- This fork connects an actuator's rod to the bed.
- Datum: the bed's pin, 12 mm. The bed's lug is 6 mm thick and reaches 16 mm past the pin's centre.
- Rod: tube 25 mm across, its end 24.4 mm behind the pin, M22 x 1.5 inside from 2.5 to 13 mm deep.
- The joint is turned back by up to half a turn for clocking, then locked by a 3 x 24 mm spring pin, parallel to the bed's pin. The rod's slots for it are centred 31 mm behind the datum.
- An end stop inside the rod comes to 39 mm behind the pin when run in.
- 6,000 N push, 4,000 N pull, along the rod.
- In view, wiped with disinfectant. 20,000 a year.

The fork is round apart from its slot, so it is turned from bar, then drilled and sawn. Free-cutting steel keeps the cycle short, and chrome protects it from disinfectant, with the thread masked.

At 24 mm across it stays just inside the rod's outline. The slot is 6.5 mm wide and goes 19 mm behind the pin, 3 more than the lug. Each cheek is 8.75 mm thick at the middle. Beside the 12.1 mm hole about 99 mm² remain, so a 4,000 N pull gives 40 MPa. On the outside, the hole has 0.5 mm lead-ins for the pin at its front and rear; they run out toward its sides, where the cheeks curve away.

The shoulder is 24 mm behind the pin, which leaves 5 mm of solid metal behind the slot. The threaded plug is 12 mm long and ends 36 mm behind the pin, 3 mm clear of the end stop.

A 3 mm cross hole, 7 mm from the shoulder, takes the lock pin. It runs parallel to the bed's pin, so lining it up with the rod's slots also sets the fork's angle.

The part in CadQuery (millimetres):

```python
"""Front clevis."""

import cadquery as cq

PIN_HOLE, PIN_LEAD_IN, SLOT = 12.1, 0.5, 6.5
FRONT_D, FRONT_TIP, FRONT_SLOT, FRONT_BASE, TIP_CHAMFER = 24, 11, 30, 24, 1.5
PLUG_L, CROSS_PIN_BACK = 12, 7
EDGE = 0.5  # half the chamfer at the plug's end
ROD_THREAD = 22
LOCK_D = 3


def turned(profile):
    """An outline of (radius, z), revolved about z."""
    return cq.Workplane("XZ").polyline(profile).close().revolve(360, (0, 0), (0, 1))


def front_clevis_profile():
    body, plug, end = FRONT_D / 2, ROD_THREAD / 2, -FRONT_BASE - PLUG_L
    return [(0, end), (plug - 2 * EDGE, end), (plug, end + 2 * EDGE), (plug, -FRONT_BASE),
            (body, -FRONT_BASE), (body, FRONT_TIP - TIP_CHAMFER), (body - TIP_CHAMFER, FRONT_TIP), (0, FRONT_TIP)]


def clevis(profile, d, slot_from, slot_to):
    """The pin lies along x, through the origin."""
    mouth = PIN_HOLE / 2 + PIN_LEAD_IN
    slot = (
        cq.Workplane("XY")
        .box(SLOT, 2 * d, abs(slot_to - slot_from))
        .translate((0, 0, (slot_from + slot_to) / 2))
    )
    pin = (
        cq.Workplane("XY")
        .polyline([(-d / 2, 0), (d / 2, 0), (d / 2, mouth), (d / 2 - PIN_LEAD_IN, PIN_HOLE / 2),
                   (PIN_LEAD_IN - d / 2, PIN_HOLE / 2), (-d / 2, mouth)])
        .close()
        .revolve(360, (0, 0), (1, 0))
    )
    return turned(profile).cut(slot).cut(pin)


cross_pin = (
    cq.Workplane("YZ", origin=(0, 0, -FRONT_BASE - CROSS_PIN_BACK))
    .circle(LOCK_D / 2)
    .extrude(FRONT_D / 2, both=True)
)

result = clevis(front_clevis_profile(), FRONT_D, FRONT_TIP - FRONT_SLOT, FRONT_TIP).cut(cross_pin)
```
